Background: the lower deck between the two side plates of a spraying helicopter's frame. It presses down on the tank through foam pads and carries the radio receiver. x runs forward from the mast's axis.

Requirements:
- Side plates: 64 mm between inner faces, each 1.9 mm thick, with slots 20.3 × 2.2 mm centred at x = −110, 6 and 122.
- Leg blocks end the room at x = −140 and 152.
- Two self-adhesive pads, 40 × 50 mm, go under it at x = −60 and 80.
- The receiver, 40 × 26 mm and 16 g, is taped on top at x = −116.
- A circlip on the 15 mm mast must be reachable from below with pliers.
- Only light loads from the squeezed foam. Wet surroundings. 100 a year.

The side plates already have slots, so this deck locates itself in them and needs no screws of its own. Three tabs a side, 20 mm long, reach through and end flush with the outer faces, 67.8 mm across. Sheet 1.9 mm thick has 0.3 mm of play in the 2.2 mm slots.

It is laser-cut 6061-T6, 286 mm long, which leaves 3 mm to the leg block at each end.

Under the mast's foot there is a slot 64 × 40 mm, long enough to open circlip pliers in. Each pad sits over a 24 × 34 mm window that leaves an 8 mm rim all round for its adhesive. Two more windows, 46 mm wide, lighten the front half and leave 9 mm of metal along each side. The area under the receiver stays whole, for the tape.

CAD program (CadQuery, mm):

```python
"""Bottom plate."""

import cadquery as cq

GAP, SHEET = 64, 1.9  # between the side plates
OUTER = GAP / 2 + SHEET
WINDOW_R = 6
TAB_L = 20
BOTTOM_X = (-137, 149)
BOTTOM_TABS = (-110, 6, 122)
PAD_X, PAD_SIZE = (-60, 80), (40, 50)


def rounded_plates(xs, length, width, radius):
    """Plates with rounded corners, centred at each x."""
    return (
        cq.Workplane("XY")
        .pushPoints([(x, 0) for x in xs])
        .rect(length, width)
        .extrude(SHEET)
        .edges("|Z")
        .fillet(radius)
    )


def tabbed_deck(ends, tabs):
    """A deck between the side plates, with tabs that reach through them."""
    deck = rounded_plates([sum(ends) / 2], ends[1] - ends[0], GAP, 2)
    tab_strips = (
        cq.Workplane("XY")
        .pushPoints([(x, 0) for x in tabs])
        .rect(TAB_L, 2 * OUTER)
        .extrude(SHEET)
    )
    return deck.union(tab_strips)


plate = (
    tabbed_deck(BOTTOM_X, BOTTOM_TABS)
    .cut(cq.Workplane("XY").slot2D(GAP, 40).extrude(SHEET))  # way to the mast's circlip
    .cut(rounded_plates([BOTTOM_TABS[-1] + 1], 38, 46, WINDOW_R))
    .cut(rounded_plates(PAD_X, PAD_SIZE[0] - 16, PAD_SIZE[1] - 16, WINDOW_R))
    .cut(rounded_plates([(GAP / 2 + PAD_X[1] - PAD_SIZE[0] / 2) / 2 + 1], 20, 46, WINDOW_R))
)

result = plate
```
